Electricians lay stiff copper or aluminium cable into this terminal from the front and clamp it with a screw. 160,000 are needed a year. Heights are from the mounting face, widths from the fixing hole's centre.

- Cable: 6 AWG to 350 kcmil, up to 17.3 mm across, carrying 200 A. Its seat must be unbroken.
- Mounted on a 3 mm copper plate by an M8 bolt from behind that reaches 11 mm into the terminal. The plate has a straight edge 12.3 mm to one side; the terminal must not turn at 25 N m.
- The M12 clamp screw runs in a sliding nut: 17.4 mm wide, 28 mm long, underside at 39.5 mm, with side tongues 2.2 mm wide and 4.2 mm high at the root. The nut slides out endways.
- A nylon clip snaps into both ends with one barb at each, 2.8 mm square, at 34.4 mm height and 13.5 mm to one side. Some terminals take the clip on the left, others on the right, so both sides need its slot.
- Room: 38 mm wide, 17 mm from the hole towards the jaw, 55 mm high.

Nut grooves, cable channel and clip slots all run the same way, so one extruded section of 6061-T6 gives them all. It is sawn to 30 mm, drilled, tapped and tinned. At 160,000 a year the extrusion die costs little per piece.

The channel is 18 mm wide with a shallow V floor that centres small cables. The M8 hole is blind: threaded for 13 mm and drilled to 17.2 mm, it stops below the floor at 19.5 mm, so the seat stays whole.

At 25 N m the screw pushes with 25 / (0.2 x 0.012) = 10.4 kN, half of it up each wall. Beside the groove the wall is 6.8 mm thick, and bending plus tension come to about 130 MPa, roughly half the alloy's yield. That is why the section widens from 29 to 36 mm there. The groove's upper face slopes so that the load draws the walls together.

A heel 1.5 mm deep hooks over the plate's edge and stops the lug turning.

The part in OpenSCAD (millimetres):

```openscad
// Lug.

$fn = 96;

LUG_W = 29;
LUG_L = 30;
LUG_H = 48.5;
LUG_FLOOR = 19.5;
WAY_W = 18;
CHEEK_W = 36;  // the walls are thicker beside the grooves
CHEEK_Z = 32;
FOOT_TAP = 13;  // the M8 hole is blind, so that the conductor's seat is whole
FOOT_DRILL = 17.2;
HEEL_W = 2;  // hooks over the plate's edge
HEEL_H = 1.5;
NUT_Z = 39.5;
NUT_H = 12;
NUT_PLAY = 0.3;
TONGUE_W = 2.2;
TONGUE_H = 4.2;
CLIP_Z = 33;
BARB_X = 13.5;
BARB_W = 2.8;

eps = 0.01;

// Points of the arc of radius r that rounds corner p between its neighbours a and b.
function arc(a, p, b, r) =
    let (
        u = (a - p) / norm(a - p),
        v = (b - p) / norm(b - p),
        half = acos(u * v) / 2,
        centre = p + (u + v) / norm(u + v) * r / sin(half),
        side = u[0] * v[1] - u[1] * v[0] < 0 ? 1 : -1,
        start = atan2(side * u[0], -side * u[1]),
        turn = 180 - 2 * half,
        n = max(2, ceil($fn * turn / 360))
    )
    [for (i = [0:n]) let (t = start + side * turn * i / n) centre + r * [cos(t), sin(t)]];

function xy(c) = [c[0], c[1]];

// Polygon from corners [x, y] or [x, y, radius].
module rounded(corners) {
    n = len(corners);
    polygon([
        for (i = [0:n - 1])
            let (c = corners[i])
            each len(c) == 3
                ? arc(xy(corners[(i + n - 1) % n]), xy(c), xy(corners[(i + 1) % n]), c[2])
                : [c]
    ]);
}

// Both halves of a run of rounded corners that is symmetric about x = 0.
function mirrored(half) = concat(
    half,
    [for (i = [len(half) - 1:-1:0]) [-half[i][0], half[i][1], half[i][2]]]
);

// The tongues rise outward, so that the screw's load draws the lug's walls together.
module nut_section() {
    x = WAY_W / 2 - NUT_PLAY;
    rounded(mirrored([
        [x + TONGUE_W, 0, 0.5],
        [x + TONGUE_W, TONGUE_H + 0.5, 0.3],
        [x, TONGUE_H, 0.5],
        [x, NUT_H, 1]
    ]));
}

module lug_section() {
    x = LUG_W / 2;
    way = WAY_W / 2;
    walls = mirrored([[x, CHEEK_Z - 7, 3], [CHEEK_W / 2, CHEEK_Z, 3], [CHEEK_W / 2, LUG_H, 1]]);
    difference() {
        rounded(concat(
            [[-x, 0, 1], [x - HEEL_W, 0], [x - HEEL_W, -HEEL_H, 0.5], [x, -HEEL_H, 0.5]],
            walls
        ));
        rounded([
            [way, LUG_H + eps],
            [way, LUG_FLOOR + 3, 6],
            [0, LUG_FLOOR, 3],
            [-way, LUG_FLOOR + 3, 6],
            [-way, LUG_H + eps]
        ]);
        translate([0, NUT_Z])
            offset(r = NUT_PLAY)
                nut_section();
        for (side = [-1, 1])  // for the clip's barbs
            translate([side * BARB_X, CLIP_Z + BARB_W / 2])
                offset(r = 0.5)
                    square(BARB_W + 0.4 - 2 * 0.5, center = true);
    }
}

difference() {
    rotate([90, 0, 0])
        linear_extrude(height = LUG_L, center = true)
            lug_section();
    rotate_extrude()
        polygon([
            [0, -eps],
            [4, -eps],
            [4, FOOT_TAP],
            [3.4, FOOT_TAP],
            [3.4, FOOT_DRILL - 2],
            [0, FOOT_DRILL]
        ]);
}
```
